The stem stands in the middle of a drip oiler's reservoir, ties cover to base and houses the needle valve. Heights are from the reservoir floor.

- Base: an 8.3 mm socket to −3 mm, then M8×0.75 to −10.1 mm. Drops must fall free inside a 15 mm glass tube that starts at −12.5 mm.
- Needle: 6 mm rod with a 30° included point, 2.5 mm across at +1.2 mm when shut. A 6 mm spring surrounds its upper part.
- Vent tube: 3.175 mm, 7.59 mm from the axis, to be steadied near its top.
- Cover: 10.2 mm bore, from 55 to 60.4 mm.
- Above it: an M10×1 nut from 60.9 to 65.3 mm, then an M10×1 adjuster whose inner ceiling comes down to 74.0 mm.
- The nut pulls with 1,000 N.
- Oil stands up to 50.7 mm; the bore must breathe.
- 1,500 a year.

One turned brass rod does the work of tie bolt, valve body and nozzle. The shaft is 11 mm, with a 12 mm head that just touches the vent tube.

A 6.8 mm bore clears the needle and spring. It is 72.5 mm deep, or 10.7 diameters, within reach of a deep drill. Its floor is faced flat at 1.2 mm and a 2.5 mm hole reamed through it, so the seat's edge lies in one plane even if the drill wandered.

Two 2 mm ports just above the floor admit oil. Two 1.5 mm holes at 53 mm, above the oil, let the bore breathe.

The M10×1 top ends at 73.7 mm, just short of the adjuster's ceiling. The thread root over the bore has about 24 mm², so 1,000 N gives 42 MPa. The M8 foot ends in a nozzle tapering to 3.5 mm, its tip at −14 mm, inside the glass. The stem is nickel plated with the threads masked.

The part in OpenSCAD (millimetres):

```openscad
// Stem.

$fn = 96;

GLASS_H = 47.6;
GASKET_T = 1.5;
SQUEEZE = 0.2;
GASKET_FITTED = GASKET_T * (1 - SQUEEZE);  // the jam nut is turned 0.6 of a turn past touching, about 2 N m
VENT_ABOVE = 3;
STEM_D = 11;
STEM_HEAD_D = 12;
STEM_HEAD_L = 8;
STEM_BLEND = 1.5;
TOP_D = 10;
TOP_PITCH = 1;
TOP_L = 23.7;
FOOT_D = 8;
FOOT_PITCH = 0.75;
FOOT_L = 10.5;
NOZZLE_D = 5.5;
NOZZLE_TIP_D = 3.5;
NOZZLE_L = 3.5;
// the seat is a reamed edge in the bore's flat floor, lapped with its needle
STEM_BORE = 6.8;
SEAT_D = 2.5;
SEAT_Z = 1.2;
PORT_D = 2;
PORT_Z = 2.6;
AIR_D = 1.5;
STEM_L = GLASS_H + 2 * GASKET_FITTED;
AIR_Z = STEM_L + VENT_ABOVE;

// The chamfered start of a male thread whose end face is at z and looks along way.
function thread_end(d, pitch, z, way) =
    [[d / 2 - 0.7 * pitch, z], [d / 2, z - way * 0.7 * pitch]];

STEM_FOOT = [
    [NOZZLE_TIP_D / 2, -FOOT_L - NOZZLE_L],
    [NOZZLE_D / 2, -FOOT_L],
    each thread_end(FOOT_D, FOOT_PITCH, -FOOT_L, -1)
];
STEM_SHAFT = [
    [STEM_D / 2, 0],
    [STEM_D / 2, STEM_L - STEM_HEAD_L - STEM_BLEND],
    [STEM_HEAD_D / 2, STEM_L - STEM_HEAD_L]
];

top = STEM_L + TOP_L;

module stem() {
    top_end = thread_end(TOP_D, TOP_PITCH, top, 1);
    rotate_extrude()
        polygon([
            [SEAT_D / 2, -FOOT_L - NOZZLE_L],
            each STEM_FOOT,
            [FOOT_D / 2, 0],
            each STEM_SHAFT,
            [STEM_HEAD_D / 2, STEM_L],
            [TOP_D / 2, STEM_L],
            top_end[1],
            top_end[0],
            [STEM_BORE / 2, top],
            [STEM_BORE / 2, SEAT_Z],
            [SEAT_D / 2, SEAT_Z]
        ]);
}

module cross_hole(d, z) {
    translate([0, 0, z])
        rotate([90, 0, 0])
            cylinder(d = d, h = 2 * STEM_HEAD_D, center = true);
}

// oil ports at the floor, air holes under the cover
module holes() {
    cross_hole(PORT_D, PORT_Z);
    cross_hole(AIR_D, AIR_Z);
}

difference() {
    stem();
    holes();
}
```
